The camera of our racing quadcopter sits right at the nose, and its glass bulges 1 mm ahead of the lens face. We need something that keeps the ground off it without showing in the picture: leave free a 60 degree half-angle from the middle of the glass.

It must go on and off by hand, with no screws or glue. Measured from the lens face along the lens axis:
- The lens barrel is 13.4 mm across and runs back 9.5 mm to the camera's body.
- Four screw heads on the body leave a circle of 18 mm free round the axis.
- Plates on both sides stand 20 mm apart. Within 6 mm of the axis's height they reach up to 1.5 mm ahead of the face.
- The camera tilts. At its ends a 3.5 mm post comes within 8.4 mm below the axis, level with the face, or 8.0 mm above it, 2 mm behind the face. These posts are the tilt's stops, and the hood may come to rest on them.

300 a year.

With no screws or glue, the hood has to hold by its own spring. Printed PETG is springy enough, and it suits 300 a year.

The neck is 16 mm across with a 1.2 mm wall and fits inside the ring of screw heads. Its bore is 13.6 mm at the front and narrows to an oval of 12.9 x 14.1 mm towards the back. The 13.4 mm barrel pushes that oval round, and the neck grips. Over its last 2.5 mm the bore opens again, so that it starts easily.

In front it flares to a rounded mouth, 21 x 17.6 mm, that stands 3.2 mm ahead of the lens face and 2.2 mm ahead of the glass. Even from the level of the lens face, the opening leaves a half-angle of atan(7.6 / 3.2) = 67 degrees up and down, so the picture stays clear. The flare passes 20 mm in width only ahead of the side plates, and its waist is drawn in where the posts come close.

It prints standing on the neck, and the flare needs no support.

CAD program (CadQuery, mm):

```python
"""Lens hood. Z runs out along the lens axis from the lens face."""

from math import atan2, degrees
import cadquery as cq

CAMERA_FRONT = 9.5
LENS_D = 13.4
HOOD_W, HOOD_H, HOOD_R, HOOD_BOW = 21.0, 17.6, 2.4, 0.7
HOOD_WALL, HOOD_OUT, HOOD_LIP, HOOD_FLARE, HOOD_HOLLOW = 1.2, 3.2, 0.8, 4.6, 0.1
HOOD_PLAY, HOOD_OVAL, HOOD_LEAD_IN = 0.2, (12.9, 14.1), 2.5  # the bore narrows to an oval, which springs round on the lens barrel, and ends in a round lead-in


def ring(points):
    """A closed wire of arcs through points, which are by turns an end and a middle of an arc."""
    ends = points[2::2] + points[:1]
    return cq.Wire.assembleEdges(
        [cq.Edge.makeThreePointArc(a, m, b) for a, m, b in zip(points[::2], points[1::2], ends)]
    )


def hood_mouth(z, inset=0.0):
    """A rectangle with bowed sides and round corners, as the points of its ring."""
    w, h = HOOD_W / 2 - inset, HOOD_H / 2 - inset
    x, y = w - HOOD_BOW, h - HOOD_BOW
    outline = ring([cq.Vector(*p) for p in ((x, -y), (w, 0), (x, y), (0, h), (-x, y), (-w, 0), (-x, -y), (0, -h))])
    mouth = outline.fillet2D(HOOD_R - inset / 2, outline.Vertices())

    ends = [v.Center() for v in mouth.Vertices()]
    middles = [e.positionAt(0.5) for e in mouth.Edges()]
    start = min(degrees(atan2(p.y, p.x)) for p in ends)
    points = sorted(ends + middles, key=lambda p: (degrees(atan2(p.y, p.x)) - start) % 360)
    return [cq.Vector(p.x, p.y, z) for p in points]


def flare(radius, z, mouth, hollow=0.0):
    """A funnel from a circle to the mouth; each side and corner has its own arc of the circle. Half way, it is drawn in by the share hollow of its spread."""
    throat = ring([cq.Vector(p.x, p.y, 0).normalized() * radius + cq.Vector(0, 0, z) for p in mouth])
    if not hollow:
        return cq.Solid.makeLoft([throat, ring(mouth)], True)

    def waist(point):
        reach = cq.Vector(point.x, point.y, 0)
        return reach.normalized() * (radius + (0.5 - hollow) * (reach.Length - radius)) + cq.Vector(0, 0, (z + point.z) / 2)

    return cq.Solid.makeLoft([throat, ring([waist(p) for p in mouth]), ring(mouth)])


bore = (LENS_D + HOOD_PLAY) / 2
neck = bore + HOOD_WALL
lip, root = HOOD_OUT - HOOD_LIP, HOOD_OUT - HOOD_LIP - HOOD_FLARE

# From the round bore to the oval, and out again as a lead-in
oval = (
    cq.Workplane("XY", origin=(0, 0, root - 1))
    .circle(bore)
    .workplane(offset=HOOD_LEAD_IN - CAMERA_FRONT - (root - 1))
    .ellipse(HOOD_OVAL[0] / 2, HOOD_OVAL[1] / 2)
    .workplane(offset=-HOOD_LEAD_IN)
    .circle(HOOD_OVAL[1] / 2)
    .loft(ruled=True)
)

hood = (
    cq.Workplane("XY")
    .add(ring(hood_mouth(lip)))
    .toPending()
    .extrude(HOOD_LIP)
    .union(cq.Workplane(obj=flare(neck, root, hood_mouth(lip), HOOD_HOLLOW)))
    .union(cq.Workplane("XY", origin=(0, 0, -CAMERA_FRONT)).circle(neck).extrude(root + CAMERA_FRONT))
    .cut(cq.Workplane(obj=flare(bore + 0.1, -0.3, hood_mouth(HOOD_OUT, HOOD_WALL))))
    .cut(cq.Workplane("XY", origin=(0, 0, root - 1)).circle(bore).extrude(-root + 1))
    .cut(oval)
)

result = hood
```
